A fixed axle carries one road roller between the two side plates of a rubber track. The machine has eight, so 2,400 are needed a year.

Measured from the roller side of the inner plate:
- The inner plate is 8 mm thick, with a 10.05 mm through hole.
- The outer plate's face stands at 94 mm, with a blind seat of 10.05 mm diameter, 5.5 mm deep.
- Two 6000 bearings (10 mm bore, inner ring 15.1 mm outside) lie from 16.8 to 24.8 mm and from 68.8 to 76.8 mm.
- Loose tubes of 10.1 mm bore stand between bearings and plates.

The axle must align the two plates with each other and be secured from the inner plate's far side. At a step's edge one roller can carry 285 N. Water and grit reach the axle.

At 285 N the load is modest, so the axle can be aluminium. Each bearing passes 142 N, about 25 mm from its plate. That gives 3.5 N m on a 10 mm section of 98 mm³, or 36 MPa, well within 6061-T6.

I turn it from bar in two chuckings. A 13 mm collar, 44 mm long, keeps the bearings apart and touches only their inner rings. The 9.99 mm ends slide through bearings and tubes into both plates and dowel them together.

The inner end is tapped M6, 15 mm deep, and stops 0.8 mm short of the plate's far face. A screw there pulls collar, bearing and tube tight against the inner plate instead of bottoming on the axle. The other end enters the blind seat by 4.8 mm and leaves 0.7 mm free, so the outer plate isn't held off.

CAD program (CadQuery, mm):

```python
"""Roller axle. z points from the inner plate to the outer one; z = 0 is the collar's middle, 46.8 mm from the inner plate's roller side."""

import cadquery as cq

THREAD_PITCH = {3: 0.5, 4: 0.7, 5: 0.8, 6: 1, 8: 1.25, 10: 1.5, 12: 1.75}
EDGE = 0.5  # lead-in chamfer of turned pieces
G6 = -0.01
ROLLER_W = 60
FRAME_SPAN = 94
INNER_T = 8
ROLLER_SEAT = ROLLER_W / 2 - 8
ROLLER_START, ROLLER_THREAD = 1 - FRAME_SPAN / 2 - INNER_T, 15
ROLLER_END = FRAME_SPAN / 2 + 5
SHAFT_D, COLLAR_D = 10 + G6, 13


def tapped(body, d, depth):
    """A blind tapped hole at the workplane's origin, drilled three pitches deeper."""
    pitch = THREAD_PITCH[d]
    return body.cboreHole(d - pitch, d, depth, depth + 3 * pitch)


collar = cq.Workplane("XY").cylinder(2 * ROLLER_SEAT, COLLAR_D / 2).faces("<Z or >Z").edges().chamfer(EDGE)

axle = (
    cq.Workplane("XY", origin=(0, 0, ROLLER_START))
    .circle(SHAFT_D / 2)
    .extrude(ROLLER_END - ROLLER_START)
    .faces("<Z or >Z")
    .edges()
    .chamfer(EDGE)
    .union(collar)
)
axle = tapped(axle.faces("<Z").workplane(origin=(0, 0, ROLLER_START)), 6, ROLLER_THREAD)

result = axle
```
